A rubber bellows closes the gap between a robotic mower's tub and its moving cutter, and its upper end has to be held watertight against the tub's underside. That face is flat out to 66 mm radius and has eight holes for 3.5 mm screws at 60.5 mm radius. The bellows' flange is 1.6 mm thick and reaches 55.5 mm radius, with a bead at 53 mm radius that must be squeezed by 0.5 mm. Its folds hang down inside, 49 mm in radius. The blade guard rises to 12.5 mm below the face, and further over humps, so depth is precious. Expect wet grass and hosing, and 30,000 mowers a year.

The flange needs even pressure all round and a fixed squeeze, whatever the torque on the screws. A stepped ring gives both. Its outer part bears on the tub, and a recess 1.6 mm deep takes the flange, so only the 0.5 mm bead is squeezed.

The ring is 4.4 mm thick, with 2.8 mm left under the flange. With the screw heads it hangs about 7.3 mm below the tub, clear of the guard. Eight screws are 46 mm apart, which keeps the spans short for so thin a ring.

The bore is 49.5 mm in radius and clears the folds by 0.5 mm. The outside is 65.6 mm, just inside the tub's flat. Glass-filled PP is stiff enough, and takes up hardly any water, so the ring stays flat. The mould opens straight along the axis, without slides.

CAD program (FreeCAD, mm):

```python
"""Bellows ring, about the z axis. z = 0 is the ground; the tub's underside, on which the ring bears, lies at z = DISH_Z."""

from math import cos, radians, sin

import FreeCAD as App
import Part
from FreeCAD import Vector

CLEAR_R = 2
DISH_Z = 93.5
RING_SCREW_R = 60.5
RING_SCREWS = 8
RING_THICK = 4.4
BELLOWS_FLANGE = 1.6


def axial(points):
    """The section (radius, z) of a round piece, to be revolved about z."""
    corners = [Vector(r, 0, z) for r, z in points]
    return Part.Face(Part.makePolygon(corners + corners[:1]))


def polar(radius, count, start=0.0):
    return [(radius * cos(radians(start + 360 * k / count)), radius * sin(radians(start + 360 * k / count))) for k in range(count)]


def ring_screws():
    return polar(RING_SCREW_R, RING_SCREWS, 180 / RING_SCREWS)


foot = DISH_Z - RING_THICK
ring = axial([(49.5, foot), (RING_SCREW_R + 5, foot), (RING_SCREW_R + 5.1, DISH_Z), (56.3, DISH_Z), (56.2, DISH_Z - BELLOWS_FLANGE), (49.6, DISH_Z - BELLOWS_FLANGE)]).revolve(Vector(0, 0, 0), Vector(0, 0, 1), 360)
ring = ring.cut([Part.makeCylinder(CLEAR_R, 6, Vector(x, y, DISH_Z), Vector(0, 0, -1)) for x, y in ring_screws()])

result = ring
Part.show(result)
```
